- A safety scanner stands out from a robot's rear wall. This guard takes the knock when the robot backs into something low.
- Datum: the wall's outer face, the scanner's middle plane, and height above the floor.
- Scanner: 80 wide, standing out 80; body from 108 to 163 high. It scans level at 178, and nothing may come within 10 of that plane.
- Wall: M5 threads 68 to each side, at heights 132 and 150.
- The cover round it leaves an opening 280 wide up to a height of 161, and 164 wide above. Inside it, a stop button's case begins 86 to one side, and switches below the scanner reach up to 89 high.
- Load: 800 N, pushed level against the foremost point. The guard must not touch the scanner.
- One per robot, 150 a year.

I bend a hoop round the scanner from one laser-cut strip of 4 mm S235: two ears on the wall, two legs and a nose.

The strip is 54 high, from 106 to 160, so it ends 18 below the scanning plane. It starts 2 below the scanner's underside, and 17 above the switches. A strip 38 high would hold the screws too, but it would start at 122: an obstacle between 108 and 122 high would slip under it and strike the scanner. The hoop is 100 wide and 89 deep outside. That leaves 6 at the scanner's sides and 5 in front, and the nose stands 9 beyond it.

With 800 N at the middle of the nose, and about 96 between the legs, the moment is at most 19 N m. On 144 mm³ that gives 133 MPa, under the steel's 235. At 3 mm the same cautious sum gives about 240, just past the limit. It gives by roughly 0.3, so the 5 gap is safe.

The ears reach 78 to each side, inside the opening, and take two M5 screws each. The bends have a 4 mm inside radius. Powder coating finishes it.

CAD program (CadQuery, mm):

```python
"""Scanner guard."""

import cadquery as cq

FRAME_T = 4
FRAME_BEND = 4
GUARD_W, GUARD_D, GUARD_FLANGE, GUARD_SCREW_X = 100, 89, 28, 68
BASE_GUARD = ((106, 160), (132, 150))
CLEAR = {3: 3.4, 4: 4.5, 5: 5.5, 6: 6.6, 8: 9}


def make_scanner_guard(edges, screws):
    """A hoop that stands clear of the scanner, which looks out over it. y = 0 is the wall's outer face, x = 0 the scanner's middle plane, z the height above the floor."""
    x, ear, t = GUARD_W / 2, GUARD_W / 2 + GUARD_FLANGE, FRAME_T
    right = [(x - t, GUARD_D - t), (x - t, 0), (ear, 0), (ear, t), (x, t), (x, GUARD_D)]
    left = [(-px, py) for px, py in reversed(right)]
    guard = (
        cq.Workplane("XY", origin=(0, 0, edges[0]))
        .polyline(right + left)
        .close()
        .extrude(edges[1] - edges[0])
    )
    middle = (edges[0] + edges[1]) / 2
    for (px, py), radius in (((x, t), FRAME_BEND), ((x - t, 0), FRAME_BEND + t), ((x, GUARD_D), FRAME_BEND + t), ((x - t, GUARD_D - t), FRAME_BEND)):
        for u in (-1, 1):
            guard = guard.edges(cq.selectors.NearestToPointSelector((u * px, py, middle))).fillet(radius)
    screw_holes = (
        cq.Workplane("XZ", origin=(0, t, 0))
        .pushPoints([(u * GUARD_SCREW_X, z) for u in (-1, 1) for z in screws])
        .circle(CLEAR[5] / 2)
        .extrude(t)
    )
    return guard.cut(screw_holes)


result = make_scanner_guard(*BASE_GUARD)
```
